Each side of a robot vehicle has a rocker with a drive wheel at one end and a castor at the other. It swings ±3.5 degrees on a fixed pin that sticks out from a chassis plate.

Measured outward from the plate's face:

- The plate is 10 mm thick, as rolled, with a 25 mm hole and room for M8 threads.
- The rocker turns on two plain bushes with 25 mm bores. They measure 51 mm over their flanges, and the inner flange runs 10 mm from the plate.
- The bushes sit in a sleeve 38 mm across. The rocker's own plate starts at 23.5 mm.
- Wheel load 830 N at 65.5 mm, castor load 595 N at 26 mm; double both for sills.
- The rocker must come off outward with hand tools.
- Floor dust, no lubrication. 200 pins a year.

At the root of the journal the loads give 830 × 55.5 + 595 × 16 = 56 N m. On 25 mm that is 36 MPa, or 73 MPa over a sill, which C45 carries with ease. I turn the pin from bar and grind the journal, since the dry bushes need a smooth track.

A 70 mm flange, 10 mm thick, spreads the moment over the rolled plate, and a 24.7 mm pilot centres it. Three M8 screws sit on a 54 mm circle. Their heads clear the 38 mm sleeve by 1.5 mm and end 5.5 mm before the rocker's plate.

The journal is 51.2 mm long, so a washer screwed hard against its end leaves the bushes 0.2 mm of play. An M8 thread in the end takes that screw. Undo it and the whole rocker slides off.

The part in CadQuery (millimetres):

```python
"""Pivot pin. z = 0 is the face that lies on the chassis plate, and z runs outward."""

from math import radians, tan
import cadquery as cq

PITCH = {2: 0.4, 2.5: 0.45, 3: 0.5, 4: 0.7, 5: 0.8, 6: 1, 8: 1.25, 10: 1.5, 16: 2}
CLEAR = {2: 2.4, 2.5: 2.9, 3: 3.4, 4: 4.5, 5: 5.5, 6: 6.6, 8: 9}
LEAD_IN = 0.5
SLIP = 0.02  # play on the journal's radius
PIVOT_D = 25
PIVOT_FLANGE = (70, 10)
PIVOT_CIRCLE = 54
PIVOT_PILOT = 8
PIVOT_FLOAT = 0.1
BUSH_FLANGE = (35, 1.5)
ROCKER_SLEEVE = (38, 48)
PIVOT_LENGTH = ROCKER_SLEEVE[1] + 2 * (BUSH_FLANGE[1] + PIVOT_FLOAT)


def tapped(d, depth):
    """What a blind thread, with its deeper pilot hole, takes out below z = 0."""
    core = (d - PITCH[d]) / 2
    floor = depth + 3 * PITCH[d]
    return (
        cq.Workplane("XZ")
        .polyline([
            (0, 0),
            (d / 2, 0),
            (d / 2, -depth),
            (core, -depth),
            (core, -floor),
            (0, -floor - core / tan(radians(59))),
        ])
        .close()
        .revolve(360, (0, 0), (0, 1))
    )


r, (flange, thick), end = PIVOT_D / 2, PIVOT_FLANGE, PIVOT_FLANGE[1] + PIVOT_LENGTH

# flange with its screw holes
pin = (
    cq.Workplane("XY")
    .circle(flange / 2)
    .extrude(thick)
    .edges("%CIRCLE")
    .chamfer(LEAD_IN)
    .faces(">Z")
    .workplane(origin=(0, 0, thick))
    .polarArray(PIVOT_CIRCLE / 2, 90, 360, 3)
    .hole(CLEAR[8])
)

# journal and pilot
journal = (
    cq.Workplane("XY", origin=(0, 0, thick))
    .circle(r - SLIP)
    .extrude(PIVOT_LENGTH)
    .faces(">Z")
    .edges()
    .chamfer(1)
)
pilot = (
    cq.Workplane("XY")
    .circle(r - 0.15)
    .extrude(-PIVOT_PILOT)
    .faces("<Z")
    .edges()
    .chamfer(1)
)

result = pin.union(journal).union(pilot).cut(tapped(8, 14).translate((0, 0, end)))
```
